This is the front half of the side wall of a round floor-cleaning robot of about 530 g, which runs into walls at 0.23 m/s. It is fixed, and seen in every picture. Heights are from the floor; angles are from the robot's right, with its front at 90 degrees.

- Stands on the base's rim at height 15, radius 115. Centring ribs inside the rim reach radius 113.1.
- Two base towers end at height 42, radius 100, at 68 and 112 degrees; 2.6 mm screws rise 6 mm out of them.
- Carries a top panel of radius 102.5 at height 51.5. The panel's screw bosses are at radius 96.5, at 16, 90 and 164 degrees.
- Stops 7.5 mm ahead of the centre line, where a gap shows its ends.
- On the right, a USB-C socket faces out 20 mm ahead of centre, at height 23.2. Plug bodies measure up to 12.35 x 6.5. A charge lamp sits 31 mm ahead, at the same height.
- 200,000 a year.

A visible shell with screw points, at this volume, is a moulding; ABS takes a high gloss. The mould parts at the seam, so the wall stands with 1 degree of draft, and one slide forms both the charging window, about 13 x 7.4 mm at its narrowest, and the lamp hole, about 2.7 mm.

The wall is 1.8 mm thick, which puts its inner face at 113.2, just outside the base's ribs. At the top it turns in as a bevelled rim to radius 105, leaving a 2.5 mm groove round the panel. Inside the rim a 1.8 mm ledge at height 51.5 carries the panel, with three 2.5 mm holes for its screws.

Two bosses hang from the ledge to meet the towers at height 42. Their 2 mm pilots run up to 50.1, past the screw tips at 48. Since the ends show in the gap, both are closed with 1.8 mm walls and have 0.4 mm blends on their outer edges.

The part in CadQuery (millimetres):

```python
"""Front arc. The bump-and-go drive turns away without a bump switch, so the arc is screwed fast from inside."""

from math import cos, radians, sin, tan
import cadquery as cq

R = 115                     # radius at the seam
WALL = 1.8                  # housing walls
DRAFT = 1
SEAM = 15
SHOULDER = 56
RIM_TOP = 58.5
TOP = 58
BLEND = 0.4
RIM_R = 105
FRONT_END = 7.5
SMALL_HOLE = 2.5
BIG_PILOT = 2
BIG_BOSS = 5.6


def polar(r, angle):
    return (r * cos(radians(angle)), r * sin(radians(angle)))


LEDGE_R, LEDGE_Z = 94, 51.5                 # the arcs' ledge that carries the panel
LEDGE_UNDER = LEDGE_Z - WALL
TOWER_TOP = 42
FRONT_TOWERS = [polar(100, a) for a in (68, 112)]
FRONT_TIES = [polar(96.5, a) for a in (16, 90, 164)]
BOARD_Z, BOARD_T = 20, 1.6
BOARD_TOP = BOARD_Z + BOARD_T
USB = (106.2, 20)
USB_H = 3.26
LAMP_Y = 31


def turned(*points):
    """A profile of (radius, z) revolved about the z axis; a third number rounds that corner."""
    corners = [p[:2] for p in points]
    profile = cq.Sketch().polygon(corners + corners[:1])
    for p in points:
        if len(p) == 3:
            corner = cq.selectors.NearestToPointSelector((p[0], p[1], 0))
            profile = profile.reset().vertices(corner).fillet(p[2])
    return cq.Workplane("XZ").placeSketch(profile.reset()).revolve(360, (0, 0, 0), (0, 1, 0))


def lean(height):
    return height * tan(radians(DRAFT))


def half(end):
    """All that lies before the arc's drafted end."""
    points = [(end - 0.05, SEAM - 5), (2 * R, SEAM - 5), (2 * R, TOP + 5), (end + 0.5, TOP + 5)]
    return cq.Workplane("YZ").polyline(points).close().extrude(2 * R, both=True)


def port_plane(y, z):
    """A sketch plane outside the wall, facing inwards."""
    return cq.Workplane(cq.Plane(origin=(R + 2, y, z), xDir=(0, -1, 0), normal=(-1, 0, 0)))


# Side wall, bevelled rim and ledge, closed at both ends.
body = turned(
    (RIM_R + 0.5, SEAM), (R, SEAM), (R - lean(SHOULDER - SEAM), SHOULDER, 1), (RIM_R + 0.15, RIM_TOP, 0.5),
    (RIM_R, LEDGE_Z), (LEDGE_R, LEDGE_Z), (LEDGE_R, LEDGE_UNDER), (RIM_R + 0.1, LEDGE_UNDER),
).intersect(half(FRONT_END))
body = body.edges().filter(
    lambda e: abs(e.Center().y - FRONT_END) < 1 and abs(e.Center().x) > RIM_R + 1 and e.Center().z > SEAM + 1
).fillet(BLEND)

inner = R - WALL
room = turned(
    (RIM_R - 5, SEAM - 1), (inner + lean(1), SEAM - 1), (inner - lean(SHOULDER - SEAM), SHOULDER - 1.4, 0.6),
    (RIM_R + 1.7, RIM_TOP - 2.1, 0.7), (RIM_R + 1.5, LEDGE_UNDER), (RIM_R - 5, LEDGE_UNDER),
).intersect(half(FRONT_END + WALL))
body = body.cut(room)

# A round boss, BIG_BOSS across at its tip, and a blind hole with a lead-in.
root = LEDGE_UNDER + 0.5
boss = turned(
    (0, TOWER_TOP), (BIG_BOSS / 2, TOWER_TOP),
    (BIG_BOSS / 2 + (root - TOWER_TOP) * tan(radians(0.6)), root), (0, root),
)
pilot = turned(
    (0, TOWER_TOP), (BIG_PILOT / 2 + 0.3, TOWER_TOP), (BIG_PILOT / 2, TOWER_TOP + 0.3),
    (BIG_PILOT / 2, LEDGE_UNDER + 0.4), (0, LEDGE_UNDER + 0.4),
)
for x, y in FRONT_TOWERS:
    body = body.union(boss.translate((x, y, 0))).cut(pilot.translate((x, y, 0)))

ties = (
    cq.Workplane("XY", origin=(0, 0, LEDGE_UNDER))
    .pushPoints(FRONT_TIES)
    .circle(SMALL_HOLE / 2)
    .extrude(LEDGE_Z - LEDGE_UNDER)
)
body = body.cut(ties)

# Window for a USB Type-C plug's overmould, and the charge lamp's hole.
port_z = BOARD_TOP + USB_H / 2
window = cq.Sketch().rect(13.2, 7.6).vertices().fillet(2.5).reset()
usb_port = port_plane(USB[1], port_z).placeSketch(window).extrude(R - RIM_R, taper=1)
lamp_hole = port_plane(LAMP_Y, port_z).circle(3 / 2).extrude(R - RIM_R + 1, taper=1)

result = body.cut(usb_port).cut(lamp_hole)
```
